- A prosthetic elbow has two cord holes, one for left and one for right arms. This part blanks the one that isn't used.
- From the counterbore's floor: the hole is 4.6 mm in diameter and runs 3.4 mm inward through a moulded wall; the counterbore is 5.8 mm in diameter. The surface curves away, so it is 1.7 mm deep toward the arm's middle and only 0.4 mm on the outer side.
- A sleeve slides over it, so it should stand out by less than 1 mm, with no sharp edge.
- No load but the sleeve's rubbing; sweat and light rain outside, grease inside.
- A fitter changes it by hand when the cord moves to the other side.
- 1,500 a year.

It has to hold by itself and come out again, so I make it soft: moulded TPE, squeezed into the hole. The shank is 4.9 mm, 0.3 mm over the hole, which gives grip and closes the gap against sweat. Its last 0.4 mm tapers to 4.4 mm, so it starts by hand.

The shank is 3.2 mm long and ends just short of the inner face. The head, 5.6 mm across and 1.1 mm high, stops it on the counterbore's floor. It lies 0.6 mm below the surface toward the middle, but stands out by about 0.5 mm on the outer side, so its edge is bevelled by 0.3 mm. The mould parts in the head, 0.4 mm above the floor, where a trace of the parting line does no harm to the fit.

The model, in build123d:

```python
"""Cord plug. Soft blanking plug, squeezed into the cord hole that isn't used."""

from build123d import *

CORD_HOLE = 4.6
PLUG_HEAD = (5.6, 1.1)
PLUG_L = 3.2
squeeze = 0.15

head, high, shank = PLUG_HEAD[0] / 2, PLUG_HEAD[1], CORD_HOLE / 2 + squeeze
with BuildPart() as stopper:
    with BuildSketch(Plane.XZ):
        Polygon((0, high), (head - 0.3, high), (head, high - 0.3), (head, 0), (shank, 0), (shank, 0.4 - PLUG_L), (CORD_HOLE / 2 - 0.1, -PLUG_L), (0, -PLUG_L), align=None)
    revolve(axis=Axis.Z)

result = stopper.part
```
